This plate joins a servo's horn to the rear of a link in a wheeled snake robot. The datum is the joint axis, with x toward the link's axle.

- Horn below: boss 6.95 mm in diameter and 2.3 mm high on the axis, M2 threads at y = ±11.5 mm.
- Link: four 4.46 mm spigots, 0.8 mm long, enter from below at x = 31 and 39 mm, y = ±18 mm. On the head link they are 4.54 mm and are pressed in.
- A board post is held by an M3 screw at x = 3, y = 18 mm.
- A servo lead with a 2.54 × 7.8 mm plug passes up between axis and axle.
- A sister plate needs M3 holes at x = −10.5 and 24.5 mm on the centre line. Both plates should share one cut pattern.
- Swing ±60°. The next link has a 13 mm wide upright 18.5 mm behind the axis.
- Width at most 47 mm.
- Load: 0.35 N m about the axis; bending 0.8 N m when carried, 2.7 N m in misuse.
- 30 a year, indoors.

Bending decides the plate. I use 1.5 mm 6061-T6, laser-cut and left flat, 45 mm wide. The lead's opening is a curved slot 4.5 mm wide at 11.5 mm radius, which passes the plug and lets the lead shift as the joint swings. It leaves 29 mm of width, so the modulus is 29 × 1.5² / 6 = 10.9 mm³. Carrying gives 73 MPa. Misuse gives 248 MPa against a yield of 276 MPa, which leaves no room for a jolt.

The nose reaches 16 mm past the axis and tapers at 45° to 8 mm wide. Its corners sweep a 16.5 mm radius and clear the upright by 2 mm. Square corners would hit it.

The holes that locate are reamed: 7 mm for the boss and 4.5 mm for the spigots. Each has a 0.2 mm lead-in on the underside, where the mating part enters. The screw holes are only cut. The sister plate's two holes are included and stay empty here.

The slot's edges are rounded by 0.3 mm on both faces, since the shifting lead would chafe through its insulation on sharp ones. This is done by hand after the laser, so both plates keep one cut pattern. It takes less than 1% off the modulus.

The model, in CadQuery:

```python
"""Board deck."""

import math

import cadquery as cq

axle_ahead = 35
deck_t = 1.5
m2_close = 2.1
m3_clear = 3.4
deck_w, deck_tip, deck_tip_w, deck_corner_r = 45, 16, 8, 0.5
pilot_bore = 7
dowel_bore = 4.5
lead_in = 0.2
lead_slot_r, lead_slot_w, lead_slot_angle = 11.5, 4.5, 60
lead_slot_edge_r = 0.3  # keeps the shifting lead's insulation whole
screw_y, leg_screw_x, post_from_joint = 18, 4, 3
leg_w = 15
arm_reach = 11.5
servo_holes = (-10.5, 24.5)


def deck_outline(axle):
    half, end = deck_w / 2, axle + leg_w / 2
    shoulder = half - deck_tip_w / 2 - deck_tip  # the nose tapers at 45 degrees
    return [(end, -half), (end, half), (shoulder, half), (-deck_tip, deck_tip_w / 2), (-deck_tip, -deck_tip_w / 2), (shoulder, -half)]


def deck_holes(*further):
    """Cut holes as x, y and diameter; both decks have the same pattern round the joint."""
    pairs = [(0, arm_reach, m2_close), (post_from_joint, screw_y, m3_clear)]
    return [*further, *[(x, 0, m3_clear) for x in servo_holes], *[(x, side * y, d) for x, y, d in pairs for side in (-1, 1)]]


def dowel_holes(axle):
    return [(axle + x, y, dowel_bore) for x in (-leg_screw_x, leg_screw_x) for y in (-screw_y, screw_y)]


def lead_slot():
    """The arc slot, centred on the x axis."""
    inner, outer = lead_slot_r - lead_slot_w / 2, lead_slot_r + lead_slot_w / 2
    c, s = math.cos(math.radians(lead_slot_angle / 2)), math.sin(math.radians(lead_slot_angle / 2))
    tip_x = lead_slot_r * c - lead_slot_w / 2 * s
    tip_y = lead_slot_r * s + lead_slot_w / 2 * c
    return (
        cq.Workplane("XY")
        .moveTo(inner * c, -inner * s)
        .threePointArc((inner, 0), (inner * c, inner * s))
        .threePointArc((tip_x, tip_y), (outer * c, outer * s))
        .threePointArc((outer, 0), (outer * c, -outer * s))
        .threePointArc((tip_x, -tip_y), (inner * c, -inner * s))
        .close()
        .extrude(deck_t)
    )


board_deck_cut, board_deck_reamed = deck_holes(), [(0, 0, pilot_bore), *dowel_holes(axle_ahead)]

plate = cq.Workplane("XY").polyline(deck_outline(axle_ahead)).close().extrude(deck_t).edges("|Z").fillet(deck_corner_r)
for x, y, d in board_deck_cut:
    plate = plate.faces(">Z").workplane(origin=(0, 0, 0)).pushPoints([(x, y)]).hole(d)

slot_box = cq.selectors.BoxSelector(
    (lead_slot_r - lead_slot_w, -lead_slot_r, -deck_t),
    (lead_slot_r + lead_slot_w, lead_slot_r, 2 * deck_t),
)
plate = plate.cut(lead_slot()).faces("|Z").edges(slot_box).fillet(lead_slot_edge_r)

# The underside's workplane has its y axis reversed
for x, y, d in board_deck_reamed:
    plate = plate.faces("<Z").workplane(origin=(0, 0, 0)).pushPoints([(x, -y)]).cskHole(d, d + 2 * lead_in, 90)

result = plate
```
